A 27 kg spraying drone lands on two straight runners, and this is one of them. Measured from its middle, two leg fittings, bored 20.2 mm and 44 mm long, sit at 60 mm to each side and are each held by an M4 bolt that passes crosswise through runner and fitting, 21° off level; a foam sleeve with a 19.6 mm bore, 154 mm deep, pushes over each end outside the fittings. The worst case is a nose-first landing at twice the weight, which puts 265 N on the tip of each runner, and it stands in wet soil and fertiliser; 2,000 a year.

The fittings and sleeves call for a 20 mm round, and a tube is the lightest way to fill it. With a 1.2 mm wall its section modulus is 314 mm³.

In the nose-first landing the tip stands 158 mm beyond the fitting, so the moment is 42 N m and the stress 133 MPa. The bolt holes lie near the height of the tube's axis, where they cost little: with the full lever of 180 mm the net section sees 265 x 180 / 300 = 159 MPa. Both stay below the 275 MPa at which 6061-T6 yields, though a harder landing will bend the runner.

A length of 480 mm lets each sleeve go fully home and leaves 4 mm between it and the fitting. The two cross holes are 4.2 mm, close on the M4 bolts, so the fittings don't rock.

Tube is sawn and drilled through both walls in a jig, which keeps the two holes parallel and the legs in line. Anodising guards it in wet soil.

The part in build123d (millimetres):

```python
"""Skid, along x from one end, so its middle lies at x = 240. The bolt holes are drawn along z, which lies 21 degrees off level on the drone."""

import math
from build123d import *

CLEAR = {3: 3.4, 4: 4.5, 5: 5.5, 6: 6.6}  # clearance holes, ISO 273
TUBE_D, TUBE_WALL = 20, 1.2
SKID_L = 480
LEG_Y = 60
DOWN = (0, 0, -1)


def tan(angle):
    return math.tan(math.radians(angle))


def peg(at, way, d, length, draft=0):
    """A round feature from a point along a direction, which narrows by its draft."""
    plane = Plane(at, z_dir=way)
    return Solid.make_cone(d / 2, d / 2 - length * tan(draft), length, plane) if draft else Solid.make_cylinder(d / 2, length, plane)


def drill(holes):
    """Cuts holes (mouth, direction, diameter, depth) in the part that is being built."""
    add([peg(*hole) for hole in holes], mode=Mode.SUBTRACT)


SKID_HOLES = [((SKID_L / 2 + y, 0, TUBE_D / 2), DOWN, CLEAR[4] - 0.3, TUBE_D) for y in (LEG_Y, -LEG_Y)]
d = TUBE_D
wall = TUBE_WALL
length = SKID_L
holes = SKID_HOLES

with BuildPart() as part:
    with BuildSketch(Plane.YZ):
        Circle(d / 2)
        Circle(d / 2 - wall, mode=Mode.SUBTRACT)
    extrude(amount=length)
    if holes:
        drill(holes)

result = part.part
```
